- One of four legs of a spraying drone; it also carries a quarter of the tank.
- Datum: the skid's axis, lengths measured up the leg, which leans 14° inboard.
- Foot: a tee with a 19.3 mm socket from 12 to 48 mm, and a 4.2 mm bolt hole across the craft at 34 mm.
- Head: a 19.5 mm socket from 443 to 471 mm, with a 4.2 mm bolt hole fore and aft at 456 mm.
- Between: clamp collars bored 19.05 mm, the tank's at 316 mm and a cross tube's at 291 mm; on the two right-hand legs also cross tubes' at 61 and 213 mm. They must slide on from the top.
- Hard landing: 191 N up at the foot; the tank presses down with 115 N, 24 mm inboard of the leg.
- Mud, fertiliser and spray.
- 40,000 a year.

The foot is free to slide outward, so the leg bends like a bracket held at its head. At the upper socket's mouth the lever is 443 x sin 14° = 107 mm and the moment 191 x 0.107 = 20.4 N m. A 19.05 x 1 mm tube has a section modulus of 243 mm³, which gives 84 MPa. The tank's load passes within 7 mm of this point, so it changes little. 7075-T6 carries it with a wide margin.

Plain drawn tube suits the collars, which can then slide to any height and clamp. Cast or bent legs would need a tool and gain nothing here.

It is sawn to 459 mm, from 12 to 471 mm, and fills both sockets. The upper bolt hole runs fore and aft, so it lies on the neutral axis of the landing's bending. The lower one is turned by 90°, near the foot, where the moment is small. Anodising protects the tube against spray and fertiliser.

The part in build123d (millimetres):

```python
"""Leg."""

import math
from build123d import *

ARM_Z = 503  # root tubes above the floor
PLATE = 1.9
PLATE_GAP = 35
PLATE_UNDER = -PLATE_GAP / 2 - PLATE
LEG_D = 19.05
LEG_WALL = 1
SPLAY = 14
PAD_D = 30
LEG_TOP = (ARM_Z + PLATE_UNDER - PAD_D / 2) / math.cos(math.radians(SPLAY))  # where its axis meets the lower plate
LEG_START = 12
LEG_END = LEG_TOP - 12
FOOT_BOLT = 34
HEAD_BOLT = 27


def axis_plane(origin, way):
    """A plane whose z points along the given way."""
    way = Vector(way).normalized()
    return Plane(origin, x_dir=(1, 0, 0) if abs(way.X) < 1e-9 else Vector(0, 0, 1).cross(way), z_dir=way)


def across(x, z):
    return axis_plane((x, 0, z), (0, 1, 0))


def oblong(x0, x1, y0, y1, radius=0):
    return [(x0, y0, radius), (x1, y0, radius), (x1, y1, radius), (x0, y1, radius)]


def outline(points, plane=Plane.XY, inset=0):
    """A sketch through points (u, v) or (u, v, corner radius)."""
    flat = [tuple(p[:2]) for p in points]
    anticlockwise = sum(a[0] * b[1] - a[1] * b[0] for a, b in zip(flat, flat[1:] + flat[:1])) > 0
    with BuildSketch() as sketch:
        Polygon(*(flat if anticlockwise else flat[::-1]), align=None)
        for u, v, radius in (p for p in points if len(p) > 2 and p[2]):
            fillet(sketch.vertices().sort_by_distance((u, v, 0))[0], radius)
        if inset:
            offset(amount=-inset, kind=Kind.INTERSECTION)
    return plane * sketch.sketch.face()


def ring(profile, plane=Plane.XY, mode=Mode.ADD):
    """Revolves a closed profile of (radius, height) about the plane's z."""
    return revolve(outline(profile, Plane(plane.origin, plane.x_dir, -plane.y_dir)), Axis(plane.origin, plane.z_dir), mode=mode)


def boss(profile, plane=Plane.XY, mode=Mode.ADD):
    """Revolves a profile that is closed to the axis."""
    return ring([(0, profile[0][1]), *profile, (0, profile[-1][1])], plane, mode)


def bore(profile, plane=Plane.XY):
    return boss(profile, plane, Mode.SUBTRACT)


def straight(d, start, end):
    return [(d / 2, start), (d / 2, end)]


BOLT_HOLE = 4.2

with BuildPart() as leg:
    ring(oblong(LEG_D / 2 - LEG_WALL, LEG_D / 2, LEG_START, LEG_END))
    bore(straight(BOLT_HOLE, -LEG_D, LEG_D), across(0, FOOT_BOLT))
    bore(straight(BOLT_HOLE, -LEG_D, LEG_D), axis_plane((0, 0, LEG_TOP - HEAD_BOLT), (1, 0, 0)))

result = leg.part
```
